Design the tube between the optics block and the camera of an interference microscope. It holds the tube lens and carries the camera at the lens's focus. Heights are from the top face of the block, on the optical axis.

- Block: M30 x 1 thread, 7.5 mm deep. A glass filter lies directly below it.
- Lens: 25 mm across, 4.06 mm thick at the rim, lower rim at −2 mm. Its upper face (radius 124.45 mm) locates it. A threaded ring, M26 x 0.5 and 3 mm high, holds it from below.
- Camera: flange at 184 mm. Its adapter has an M27 x 0.5 male thread that reaches down to 158 mm and must travel about 3 mm either way for focusing. A 4 mm lock ring on the same thread jams against your upper end.
- Steady: a block with a 33.1 mm bore from 139 to 151 mm, whose M4 screw presses on the tube from one side.

The beam is at most 18 mm wide, and stray light spoils contrast. The camera weighs 80 g. Rooms are at 10–35 °C; 120 a year.

The tube has to keep lens and camera in line over almost 200 mm and let no stray light through. I turn it from 35 mm round bar of 6061-T6, 33 mm outside, and bore it through at 23 mm. Drawn tube would need turning only at its ends, but it can come 0.1 mm or more over size or out of round, and then jams in the steady's 33.1 mm bore. The finished tube is anodised black.

The lower end is an M30 x 1 spigot, 6 mm long, which stays 1.5 mm above the filter. A relief behind the thread lets the 33 mm shoulder sit flat on the block, and that face squares the tube. The lens enters from below into a 25.1 mm seat and rests against the edge of the 23 mm bore. Its ring's thread is cut inside the spigot, so the lens needs no cell of its own.

The body ends at 168 mm. The M27 x 0.5 thread for the adapter lies in a recess that starts at 154 mm, which leaves 4 mm below the adapter for focusing. It also stays above the steady, so the M4 screw presses on the full 5 mm wall. The 23 mm bore clears the beam by 2.5 mm all round. But it is smooth, and black anodising alone still reflects about half of the light that grazes it at 6°, which would reach the camera. So I line it with self-adhesive black flocked paper, at most 0.5 mm thick, from 5 to 153 mm; that leaves 2 mm round the beam. The paper goes in from the top after anodising, with its edges butted, and loose fibres are blown out before the lens is fitted. It ends clear of the lens and 1 mm below the adapter's recess.

CAD program (FreeCAD, mm):

```python
"""Lens tube."""

import math
import FreeCAD as App
import Part
from FreeCAD import Vector

RELIEF = 1.2  # usual length of a thread's relief; this tube has TUBE_RELIEF instead: length, and how far under the thread's diameter
TUBE_D = 33
TUBE_BORE = 23  # lined from 5 to 153 with black flocked paper, at most 0.5 thick, which isn't drawn
TUBE_THREAD = 30
TUBE_SPIGOT = 6
TUBE_RELIEF = (1.6, 1.5)
LENS_TUBE_L = 168
TUBE_LENS_Z = -2
LENS_RING_D = 26
TUBE_RING_D = 27
TUBE_LENS = (25, 4.06, 124.45, 253.53)
LENS_SEAT = 0.9


def turned(corners):
    """A profile of (diameter, z) revolved about z."""
    points = [Vector(d / 2, 0, z) for d, z in corners]
    profile = Part.Face(Part.makePolygon(points + points[:1]))
    return profile.revolve(Vector(0, 0, 0), Vector(0, 0, 1), 360)


def spigot(thread_d, length, relief=RELIEF, under=1):
    """Corners of a threaded spigot that points down from z = 0, with its relief."""
    return [(thread_d - 1, -length), (thread_d, 0.5 - length), (thread_d, -relief), (thread_d - under, -relief), (thread_d - under, 0)]


def bulge(lens, face, at=0):
    """How far the upper (0) or lower (1) face of a lens stands beyond its rim, at a radius."""
    r = lens[2 + face]
    return math.sqrt(r**2 - at**2) - math.sqrt(r**2 - lens[0] ** 2 / 4) if r else 0


def on_seat(lens, seat):
    """Heights of the lower rim of a lens that lies on a ring at seat, and of the tube's edge that its upper face meets."""
    at = lens[0] / 2 - LENS_SEAT
    rim = seat + bulge(lens, 1, at)
    return rim, rim + lens[1] + bulge(lens, 0, at)


room, seat, mouth = TUBE_LENS[0] + 0.1, on_seat(TUBE_LENS, TUBE_LENS_Z)[1], LENS_TUBE_L - 14
tube = turned([*spigot(TUBE_THREAD, TUBE_SPIGOT, *TUBE_RELIEF), (TUBE_D, 0), (TUBE_D, LENS_TUBE_L), (TUBE_RING_D, LENS_TUBE_L), (TUBE_RING_D, mouth), (TUBE_BORE, mouth), (TUBE_BORE, seat),
               (room, seat), (room, TUBE_LENS_Z + 1), (LENS_RING_D, TUBE_LENS_Z + 1), (LENS_RING_D, -TUBE_SPIGOT)])

result = tube
Part.show(result)
```
